The inlet of a 600 m³/h flood pump sits in a round basket. This piece closes the front of the basket; the sides also let water in. Sixty a year.

Requirements, with radii from the pump's axis:

- Keep out anything that a 40 mm ball stands for, and let water through with little loss.
- Behind it lie twelve radial stainless rods, 5 mm thick and 30° apart, from radius 15 to 104.5 mm, where they turn rearward. They are joined to this piece.
- A stainless band, 226 mm outside and 2 mm thick, meets its rear along the edge.
- The basket may be pressed on a stone at its lower edge with 2.2 kN upward.
- Dirty street water, sometimes salty from road grit.
- 20 mm are free in front.

A flat disc does this, so it is laser cut from 4 mm stainless 304, welded to rods and band, and passivated.

The disc is 226 mm across, to meet the band. Two rings of openings, 35 and 36 mm wide radially, stop the 40 mm ball; the centre hole is 26 mm. Solid rings about 10 mm wide stand between them.

The outer ring has six spokes and the inner one three, all 9 mm wide. They are set at the rods' angles, so each spoke has a rod behind it, and in each ring only the remaining rods cross open windows. The open area before the rods is about 255 cm².

The push from a stone acts in the disc's plane, where 4 mm plate is stiff, and the outer ring passes it to the band and the rods.

The model, in build123d:

```python
"""Basket face."""

from build123d import *

BASKET_R = 113
BASKET_T = 4
BASKET_RINGS, SPOKE_W = [(103, 68), (58, 22)], 9
BASKET_EYE = 26
CUT = Mode.SUBTRACT

with BuildPart() as face:
    with BuildSketch():
        Circle(BASKET_R)
        for (outer, inner), spokes in zip(BASKET_RINGS, (6, 3)):
            with BuildSketch(mode=CUT):
                Circle(outer)
                Circle(inner, mode=CUT)
                with PolarLocations(outer / 2, spokes, 90):
                    Rectangle(outer + 2, SPOKE_W, mode=CUT)
        Circle(BASKET_EYE / 2, mode=CUT)
    extrude(amount=BASKET_T)

result = face.part
```
